A mobile robot carries its charging lead on a reel beside the cabinet, and the reel needs a support. The support stands on a steel plate with four 9 mm holes on a 30 square, screwed from below. The reel weighs 6.4 kg, has a radius of 177, and turns on a level axis 292 above that plate. Its mounting plate is 56 wide and has two M6 threads: seen from the support, one 15 to the right and 50 below the axis, the other 15 to the left and 50 above. Someone tugging the lead may pull with 200 N at the drum's rim. 20 a year, indoors.

At twenty a year a stock profile beats a weldment: it arrives straight, anodised and with bores that can be tapped. A 60 × 60 T-slot extrusion is sawn to 520, which ends 51 above the drum's rim.

Its four bores lie on the same 30 square as the holes in the base plate. They are tapped M8, 22 deep, at the lower end, so no bracket is needed. A tug of 200 N at the top of the drum, 469 up, gives 94 N m, or 94 / 0.03 / 2 = 1.6 kN on each of two screws. An M8 carries that easily.

The reel's two bolts go right through the post in 6.6 holes, at 242 and 342 above its foot. They fall on the centre lines of the slots, 15 either side of the middle, so wide washers bridge the slots at the far side.

CAD program (CadQuery, mm):

```python
"""Reel post. z is measured from the floor: the post's foot stands on the base plate at z = 1090. The reel is on its +y side."""

import cadquery as cq

CLEAR = {3: 3.4, 4: 4.5, 5: 5.5, 6: 6.6, 8: 9, 10: 11, 12: 13.5, 16: 17.5}
TAP_DRILL = {3: 2.5, 4: 3.3, 5: 4.2, 6: 5, 8: 6.8, 10: 8.5, 12: 10.2, 16: 14}
FRAME_TOP = 1080
MAST = 60
REEL_POST_TOP = 1610
MAST_PLATE = 10
REEL_Z = 1382


def grid(width, height, x=0, y=0):
    return [(x + u * width / 2, y + v * height / 2) for u, v in ((1, 1), (-1, 1), (-1, -1), (1, -1))]


def slotted(size, slots, mouth, wide, deep):
    """Corners of a square aluminium profile with T-slots at these places on each side."""
    half = size / 2
    cut = [(half, -mouth / 2), (half - 2.2, -mouth / 2), (half - 2.2, -wide / 2), (half - deep + wide / 2 - 3, -wide / 2), (half - deep, -3)]
    side = [(half, 1.5 - half), *((u, at + v) for at in slots for u, v in [*cut, *((u, -v) for u, v in cut[::-1])]), (half, half - 1.5)]
    return [(c * u - s * v, s * u + c * v) for c, s in ((1, 0), (0, 1), (-1, 0), (0, -1)) for u, v in side]


MAST_SECTION, MAST_BORES = slotted(MAST, [-15, 15], 6.2, 15, 9), grid(30, 30)       # 60 x 60, slot 6
MAST_VOID = [(19, -5), (19, 5), (12, 5), (5, 12), (5, 19), (-5, 19), (-5, 12), (-12, 5), (-19, 5), (-19, -5), (-12, -5), (-5, -12), (-5, -19), (5, -19), (5, -12), (12, -5)]

MAST_Z = FRAME_TOP + MAST_PLATE

profile = (
    cq.Workplane("XY", origin=(0, 0, MAST_Z))
    .polyline(MAST_SECTION).close()
    .polyline(MAST_VOID).close()
    .pushPoints(MAST_BORES).circle(TAP_DRILL[8] / 2)
    .extrude(REEL_POST_TOP - MAST_Z)
)

# M8 threads in a profile's own bores.
end_threads = (
    cq.Workplane("XY", origin=(0, 0, MAST_Z))
    .pushPoints(MAST_BORES).circle(8 / 2)
    .extrude(22)
)

reel_post_holes = (
    cq.Workplane("XZ")
    .pushPoints([(15, REEL_Z - 50), (-15, REEL_Z + 50)]).circle(CLEAR[6] / 2)
    .extrude(MAST / 2, both=True)
)

result = profile.cut(end_threads).cut(reel_post_holes)
```
